Inside a 60 mm push-rod camera, this part holds the motor that turns the camera's front. Datum: the camera's axis, and the rear face of its nose, on which the part lies.
1. A 13 mm gearmotor sits behind it at (0, 16.4): pilot 5 mm wide and 0.8 high, M1.6 threads at x ±4.75 from its own axis.
2. The motor's pinion has a 5 mm journal, which needs a bush of 6 mm outside and 2 long, right in front of the motor. Its other end runs in the nose, where a 14 mm pocket round the pinion also takes the heads of the motor's two screws.
3. A slip ring, 12.4 mm across, passes through on the axis. It has a 16 mm flange behind the plate and is glued to the plate.
4. Dowels of 2.5 mm stand in the nose at (-20, 0) and (11, -17).
5. A circuit board stands 4 mm behind it on three spacers, 4 mm across; its M2 screws go into the nose at (±18, 10) and (0, -21).
6. The housing round it has a 54 mm bore.
7. Tooth load is up to 77 N. Dry.
8. 60 a year.

What matters is the distance between pinion and axis, because teeth this fine forgive little. So motor pilot and bush share one stepped hole: 5.1 mm wide for 1 mm, then 6 mm wide for the bush's 2 mm. Together they set the thickness, 3 mm. The bush shares the 77 N of tooth load with the one in the nose, and the motor gives torque only.

Two dowels fix the plate on the nose. With the motor behind, it goes on only one way round. Turned over, it would still slip on the dowels, which stand 20 and 20.2 mm from the axis, but then the board's screws miss their threads. The board's three M2 screws pass through and clamp the plate as well, which saves a set of screws in a crowded space.

The disc is 52 mm across, 1 mm clear of the housing all round, with a 12.5 mm hole for the slip ring. I mill it from aluminium plate, with the holes for bush and dowels in the same clamping, and anodise it.

CAD program (build123d, mm):

```python
"""Camera motor plate. x points left, y up and z forward; z = 0 is the rear face, where the motor sits, and z = 3 lies on the nose."""

import math
from collections import namedtuple
from build123d import *

X, Y, Z = Vector(1, 0, 0), Vector(0, 1, 0), Vector(0, 0, 1)  # in the camera, where the screws are given: left, backward, up
AXES = {"x": X, "y": Y, "z": Z}
ADD = Mode.ADD
CUT = Mode.SUBTRACT
SEAT = 0.02
NOSE_REAR = 74
TURN_MOTOR_FACE = NOSE_REAR + 3
PLATE_DOWEL_D = 2.5
PLATE_DOWELS = [(-20, 0), (11, -17)]
PINION_SHIFT = 0.3
PINION_BUSH = (5, 6, 2)
FINE_MODULE = 0.5
FINE_TEETH = (13, 46, 52)
TURN_MOTOR_Z = FINE_MODULE * ((FINE_TEETH[0] + FINE_TEETH[2]) / 2 + PINION_SHIFT)
CAMERA_POSTS, CAMERA_BOARD_Y, CAMERA_BOARD_D = [(-18, 10), (18, 10), (0, -21)], 81, 52
HERE = Location()
Motor = namedtuple("Motor", "d gear can length pilot rise shaft reach flat circle m holes")
CAMERA_MOTOR = Motor(13, 13, 12, 32, 5, 0.8, 3, 9, 1.3, 9.5, 1.6, 2)


def bolt_circle(d, count, start=45, centre=(0, 0)):
    turns = [math.radians(start + 360 * k / count) for k in range(count)]
    return [(centre[0] + d / 2 * math.cos(t), centre[1] + d / 2 * math.sin(t)) for t in turns]


def motor_holes(motor, centre=(0, 0)):
    return bolt_circle(motor.circle, motor.holes, 45 if motor.holes == 4 else 0, centre)


Screws = namedtuple("Screws", "kind m length grip way seats")
CAP = "ISO4762"
CLEARANCE = {1.6: 1.8, 2: 2.4, 2.5: 2.9, 3: 3.4, 4: 4.5, 5: 5.5, 6: 6.6, 8: 9}
TURN_MOTOR_SCREWS = Screws(CAP, 1.6, 6, TURN_MOTOR_FACE - NOSE_REAR, -Y, [(x, NOSE_REAR, z) for x, z in motor_holes(CAMERA_MOTOR, (0, TURN_MOTOR_Z))])
CAMERA_BOARD_SCREWS = Screws(CAP, 2, 12, CAMERA_BOARD_Y + 1.6 - NOSE_REAR, Y, [(x, CAMERA_BOARD_Y + 1.6, z) for x, z in CAMERA_POSTS])


def spot(axis, centre, station):
    place = list(centre)
    place.insert("xyz".index(axis), station)
    return Vector(*place)


def across(axis, station):
    return {"x": Plane.YZ.offset(station), "y": Plane.XZ.offset(-station), "z": Plane.XY.offset(station)}[axis]


def facing(at, way, turn=0):
    """The place at a point with its z along way."""
    return Plane(at, x_dir=next(axis for axis in (X, Y, Z) if abs(axis.dot(way)) < 1e-9), z_dir=way).location * Rot(Z=turn)


def outline(points):
    """A closed polygon; a third number rounds that corner."""
    face = Face(Wire.make_polygon([p[:2] for p in points]))
    for u, v, r in (p for p in points if len(p) == 3):
        face = face.fillet_2d(r, [face.vertices().sort_by_distance((u, v, 0))[0]])
    return face


def prism(axis, shape, start, end, mode=ADD, at=HERE):
    face = outline(shape) if isinstance(shape, list) else shape
    way = (at * Pos(AXES[axis])).position - at.position
    extrude(at * (across(axis, start) * face), end - start, dir=way, mode=mode)


def disc(axis, centre, d, start, end, mode=ADD):
    prism(axis, Pos(*centre) * Face(Wire.make_circle(d / 2)), start, end, mode)


def turned(points, axis="z", centre=(0, 0), mode=ADD, at=HERE):
    """A profile of (diameter, station) revolved."""
    place = at * facing(spot(axis, centre, 0), AXES[axis])
    revolve(place * (Plane.XZ * outline([(p[0] / 2, *p[1:]) for p in points])), Axis.Z.located(place), mode=mode)


def stepped(start, steps, axis="z", centre=(0, 0), mode=ADD, edge=0.4, at=HERE):
    """A shaft or a bore from start through steps of (diameter, to), with chamfered ends."""
    first, last = edge if isinstance(edge, tuple) else (edge, edge)
    flare, points, station = (2 if mode == CUT else -2), [], start
    for d, to in steps:
        points += [(d, station), (d, to)]
        station = to
    if first:
        points[:1] = [(steps[0][0] + flare * first, start), (steps[0][0], start + first)]
    if last:
        points[-1:] = [(steps[-1][0], station - last), (steps[-1][0] + flare * last, station)]
    turned([(0, start), *points, (0, station)], axis, centre, mode, at)


def holes(seats, way, profile, at=HERE):
    """One hole of (diameter, height above the seat) at each seat."""
    section = Plane.XZ * outline([(d / 2, h) for d, h in [(0, profile[0][1]), *profile] + ([(0, profile[-1][1])] if profile[-1][0] else [])])
    add([at * facing(seat, way) * Solid.revolve(section, 360, Axis.Z) for seat in seats], mode=CUT)


with BuildPart() as plate:
    disc("z", (0, 0), CAMERA_BOARD_D, 0, 3)
    disc("z", (0, 0), 12.5, 0, 3, CUT)
    stepped(0, [(CAMERA_MOTOR.pilot + 0.1, 1), (PINION_BUSH[1], 3)], centre=(0, TURN_MOTOR_Z), mode=CUT, edge=0)
    for centre in PLATE_DOWELS:
        disc("z", centre, PLATE_DOWEL_D + SEAT, 0, 3, CUT)
    for screws in (TURN_MOTOR_SCREWS, CAMERA_BOARD_SCREWS):
        holes([(x, z, 3) for x, _, z in screws.seats], Z, [(CLEARANCE[screws.m], 0), (CLEARANCE[screws.m], -3)])

result = plate.part
```
